The side brush of a floor robot turns on an upright steel spindle that needs a bearing in the ABS chassis. From the floor (mm), the chassis has a tower with a round socket, 7.35 bore at its top at 24 and 7.12 at its base at 13.2, where a ledge with a 5.4 hole remains. The spindle is 4.8 in diameter up to 16.2, tapers to 3 by 18.2 and stays so to 41.4, where a pulley of 5.3 hub diameter sits on it. Belt pull is about 2 N at height 45.4, speed 175 rpm, and the bristles reach 32 from the axis. The spindle has 0.7 of end float, in which any swelling of the bearing must fit. Household damp and dust are normal. Two per robot make 400,000 a year.

Steel turning in ABS would wear it, and the tower stops 17 mm short of the pulley. One long nylon sleeve answers both: it is pressed into the socket and stands free above it, up to 41.3.

The spindle touches it only at two lands about 2.7 mm long, one at each end, with bores of 5.0 and 3.2 mm. With 0.2 mm of play over 28 mm, tilting moves the bristle tips up and down by only about 0.2 mm, besides the end float. Between the lands the spindle runs free, and the bore only narrows upward, so a single core pin forms it.

Outside, the sleeve is widest, 7.4 mm, at the tower's top and tapers both ways. That is the mould's parting, and it gives 0.05 mm of press in the tapered socket. Nylon may grow by 2 % in damp air, 0.56 mm on 28.1, which the end float takes.

The part in CadQuery (millimetres):

```python
"""Brush bush."""

from math import radians, tan
import cadquery as cq

WALL = 1.3
DRAFT, PLAY = 0.6, 0.2  # draft in degrees, inside and out; play of moulded bearings
SHAFT_D = 3
Z_RECESS = 11.9
Z_TOWER = 24
COLLAR_D = 4.8
BUSH_D, Z_BUSH = 7.4, (Z_RECESS + WALL, 41.3)  # the spindle's bearing sleeve


def lean(height, taper=DRAFT):
    return abs(height) * tan(radians(taper))


def turned(points):
    """Revolves the (r, z) outline about an upright axis."""
    return cq.Workplane("XZ").polyline(points).close().revolve(360, (0, 0, 0), (0, 1, 0))


def make_brush_bush():
    """A sleeve with a bearing land at each end, shut in between its tower's floor and the pulley."""
    (low, top), foot, head, r = Z_BUSH, (COLLAR_D + PLAY) / 2, (SHAFT_D + PLAY) / 2, BUSH_D / 2
    return turned([(foot + 0.2, low), (r - lean(Z_TOWER - low), low), (r, Z_TOWER), (r - lean(top - Z_TOWER), top - 0.4), (r - 0.6, top), (head, top),
                   (head, top - 2.8), (foot - lean(top - low), top - 4), (foot, low + 2.8), (foot, low + 0.2)])


result = make_brush_bush()
```
